A battery unit connects by being lowered onto the one below. This body holds the pins in its floor. Datum: connector's middle, z = 0 on the floor's inside.

- It must shift 1.5 mm each way on four shoulder screws (5 mm shoulders, 3.9 mm tapping threads) at (±15, ±72), over a gasket squeezed to 1 mm.
- The socket tower enters to z = 22: 25.7 x 119.7 mm at z = 0, sides leaning 1°. Tubes of 11.6 mm stand at y = 0 and ±20 in its sunk middle, which is 20.5 x 59 mm and open down to z = -2.
- Pressed-in pins there have 9 mm seats and collars stopping at z = 30. Those at ±20 carry 576 V; their 5.4 mm insulating caps end at z = 1. No finger may reach the metal behind.
- Signal pins at (±4.5, ±38): 2.7 mm shanks, floating 0.25 mm. Their 4.2 mm collars at z = 23 to 24 and clips from z = 30.2 hold them.
- Guide pins at y = ±50: 6 x 35 mm, from z = -3.
- Seal round the tower: 35 x 129 mm, up to z = 6.

250,000 a year, for sheltered outdoor use.

The guide pins have to move this body and not the whole unit, so it floats. It is injection moulded in flame-retardant PA6 with 30% glass, which insulates and holds pressed pins.

- **Float:** collars round the screws are 0.7 mm high in a 1 mm gap. The screws seat on them and never clamp the flange to the floor.
- **Well:** 26.8 x 120.8 mm where it begins above the seal, with the tower's own 1° slope, so about 0.7 mm stays free all round. Its roof at z = 23 clears the tower by 1 mm.
- **Shrouds:** a tube of 16 mm outside and 12.4 mm inside surrounds each live pin and ends level with its cap. The ring left open is (12.4 - 5.4) / 2 = 3.5 mm, too narrow for a finger. The socket's tubes enter with 0.4 mm a side.
- **Pins:** guide pins are held over 9 mm. Signal holes of 3.2 mm give the 0.25 mm of float.
- **Rebate:** 35 x 129 mm and 5 mm deep, for the seal.

CAD program (FreeCAD, mm):

```python
"""Plug body. The well in the underside of a module or of the head, at its height in the tier, with a rebate for the seal and a shroud round each live pin.

It floats on four shoulder screws, so that its guide pins move the plug, not the tier.
z = 0 is the underside of the runners that a tier stands on, 5 mm below the floor's inside."""

import math

import FreeCAD as App
import Part
from FreeCAD import Vector

SIDES = (-1, 1)
UP = Vector(0, 0, 1)
DOWN = Vector(0, 0, -1)
WALL = 3
GAP = 2  # height of the runners, and so the shadow line between tiers
SEAM = 1
MOULD_R = 0.6
TOWER_W = 26
TOWER_L = 120
TOWER_R = 6
BODY_WALL = 2.2
FLANGE_T = 2.5
WELL_PLAY = 0.5
PLUG_FLANGE_W, PLUG_FLANGE_L, PLUG_COLLAR_D = 50, 164, 10
FLOAT_SCREWS = [(x * 15, y * 72) for x in SIDES for y in SIDES]
FLOAT_END_PLAY = 0.3
SHROUD_D = 16
SHROUD_BORE = 12.4
RETURN_Y, EARTH_Y, SERIES_Y = -20, 0, 20
POWER_SPOTS = [(0, y) for y in (RETURN_Y, EARTH_Y, SERIES_Y)]
LIVE_SPOTS = POWER_SPOTS[::2]
SIGNAL_SPOTS = [(x * 4.5, y * 38) for y in SIDES for x in SIDES]  # data pair in front, interlock pair behind
GUIDE_SPOTS = [(0, y * 50) for y in SIDES]
PIN_SEAT_D = 9
PIN_COLLAR_H = 4
CAP_L = 4.5
SIGNAL_SEAT_D = 3.2
SIGNAL_COLLAR_D = 4.2
SIGNAL_COLLAR_H = 1
SIGNAL_FLOAT = 0.25
GUIDE_D = 6
GUIDE_L = 35
GUIDE_TIP = 2
POWER_TIP = 10.5
CAP_TIP = POWER_TIP - CAP_L
WELL_Z, PLUG_TAIL, PLUG_SIGNAL = 28, 39, 35
SEAL_H = 6
SEAL_BACK = 4.5


def edges_at(shape, z):
    """The edges that lie flat at height z."""
    return [edge for edge in shape.Edges if all(abs(v.Z - z) < 0.01 for v in edge.Vertexes)]


def rounds(d, spots, z, height, draft=0, tip=0):
    """Round solids from height z, narrowing by the draft angle, with a radius round the tip. A negative height goes down."""
    length, direction = abs(height), UP if height > 0 else DOWN
    if draft:
        tip_r = d / 2 - length * math.tan(math.radians(draft))
        solid = Part.makeCone(d / 2, tip_r, length, Vector(0, 0, z), direction)
    else:
        solid = Part.makeCylinder(d / 2, length, Vector(0, 0, z), direction)
    if tip:
        solid = solid.makeFillet(tip, edges_at(solid, z + height))
    return [solid.translated(Vector(x, y, 0)) for x, y in spots]


def rounded_wire(w, h, r, z):
    x, y = w / 2 - r, h / 2 - r
    return Part.Wire([
        Part.makeLine(Vector(x + r, -y, z), Vector(x + r, y, z)),
        Part.makeCircle(r, Vector(x, y, z), UP, 0, 90),
        Part.makeLine(Vector(x, y + r, z), Vector(-x, y + r, z)),
        Part.makeCircle(r, Vector(-x, y, z), UP, 90, 180),
        Part.makeLine(Vector(-x - r, y, z), Vector(-x - r, -y, z)),
        Part.makeCircle(r, Vector(-x, -y, z), UP, 180, 270),
        Part.makeLine(Vector(-x, -y - r, z), Vector(x, -y - r, z)),
        Part.makeCircle(r, Vector(x, -y, z), UP, 270, 360),
    ])


def pad(w, h, r, z, height, draft, tip=0):
    """A rounded block from height z, narrowing by the draft angle, with a radius round its tip."""
    inset = height * math.tan(math.radians(draft))
    base = rounded_wire(w, h, r, z)
    top = rounded_wire(w - 2 * inset, h - 2 * inset, r - inset, z + height)
    solid = Part.makeLoft([base, top], True, True)
    if tip:
        solid = solid.makeFillet(tip, edges_at(solid, z + height))
    return solid


def boss_roots(moulding, *heights):
    """The rings where round bosses stand on walls at these heights."""
    return [edge for z in heights for edge in edges_at(moulding, z) if len(edge.Vertexes) == 1]


def window_roots(moulding, margin, z):
    """The edges where the wall round a connector window stands on the face at height z."""
    x, y = TOWER_W / 2 + margin, TOWER_L / 2 + margin
    return [
        edge for edge in edges_at(moulding, z)
        if len(edge.Vertexes) == 2 and all(abs(v.X) < x and abs(v.Y) < y for v in edge.Vertexes)
    ]


def connector_window(margin, z, height, draft, tip):
    return pad(TOWER_W + 2 * margin, TOWER_L + 2 * margin, TOWER_R + margin, z, height, draft, tip)


def connector_flange(face, width, length, collar_d, collar_h, screws):
    """The flange behind a sleeve's wall; face is the height of its gasket face, which looks out of the tier."""
    flange = pad(width, length, 6, face, FLANGE_T, 1)
    flange = flange.fuse(rounds(8.4, screws, face, 12, 1)).removeSplitter()
    flange = flange.fuse(rounds(collar_d, screws, face, -collar_h, 3)).removeSplitter()
    return flange.cut(rounds(3.3, screws, face - SEAM, 11.2, 0.5, MOULD_R))  # blind pilots for tapping screws


face, roof, seat = GAP + WALL + SEAM, WELL_Z + BODY_WALL, PLUG_TAIL - PIN_COLLAR_H
seal_roof = face + SEAL_H - SEAM + BODY_WALL

body = connector_flange(face, PLUG_FLANGE_W, PLUG_FLANGE_L, PLUG_COLLAR_D, SEAM - FLOAT_END_PLAY, FLOAT_SCREWS)
body = body.fuse(connector_window(SEAL_BACK + BODY_WALL, face, seal_roof - face, 1, 1.5)).removeSplitter()
body = body.fuse(connector_window(WELL_PLAY + BODY_WALL, face, roof - face, 1, 3)).removeSplitter()
body = body.fuse(
    rounds(PIN_SEAT_D + 4.2, POWER_SPOTS, roof, seat - roof, 1)
    + rounds(SIGNAL_SEAT_D + 3.4, SIGNAL_SPOTS, roof, PLUG_SIGNAL - roof, 1)
    + rounds(10, GUIDE_SPOTS, roof, GUIDE_TIP + GUIDE_L + 2 - roof, 1, 1)
).removeSplitter()
body = body.makeFillet(
    MOULD_R,
    window_roots(body, SEAL_BACK + BODY_WALL, face + FLANGE_T)
    + window_roots(body, WELL_PLAY + BODY_WALL, seal_roof)
    + boss_roots(body, roof, face, face + FLANGE_T),
)

body = body.cut(connector_window(SEAL_BACK, face, SEAL_H - SEAM, 1, MOULD_R))
body = body.cut(connector_window(WELL_PLAY, face, WELL_Z - face, 1, 1))
body = body.fuse(rounds(SHROUD_D, LIVE_SPOTS, WELL_Z, CAP_TIP - WELL_Z, 0.5, MOULD_R)).removeSplitter()
body = body.makeFillet(MOULD_R, boss_roots(body, WELL_Z))
body = body.cut(rounds(SHROUD_BORE, LIVE_SPOTS, CAP_TIP, WELL_Z - CAP_TIP, 0.5, MOULD_R))

# pin seats, flared at the tail
body = body.cut(rounds(PIN_SEAT_D, POWER_SPOTS, WELL_Z, seat - 1 - WELL_Z))
flare = Part.makeCone(PIN_SEAT_D / 2, (PIN_SEAT_D + 0.6) / 2, 1, Vector(0, 0, seat - 1))
body = body.cut([flare.translated(Vector(x, y, 0)) for x, y in POWER_SPOTS])

body = body.cut(rounds(SIGNAL_SEAT_D, SIGNAL_SPOTS, 0, PLUG_TAIL))
body = body.cut(rounds(SIGNAL_COLLAR_D + 2 * SIGNAL_FLOAT + 0.2, SIGNAL_SPOTS, WELL_Z, SIGNAL_COLLAR_H))
body = body.cut(rounds(GUIDE_D, GUIDE_SPOTS, GUIDE_TIP, GUIDE_L))

result = body.removeSplitter()
Part.show(result)
```
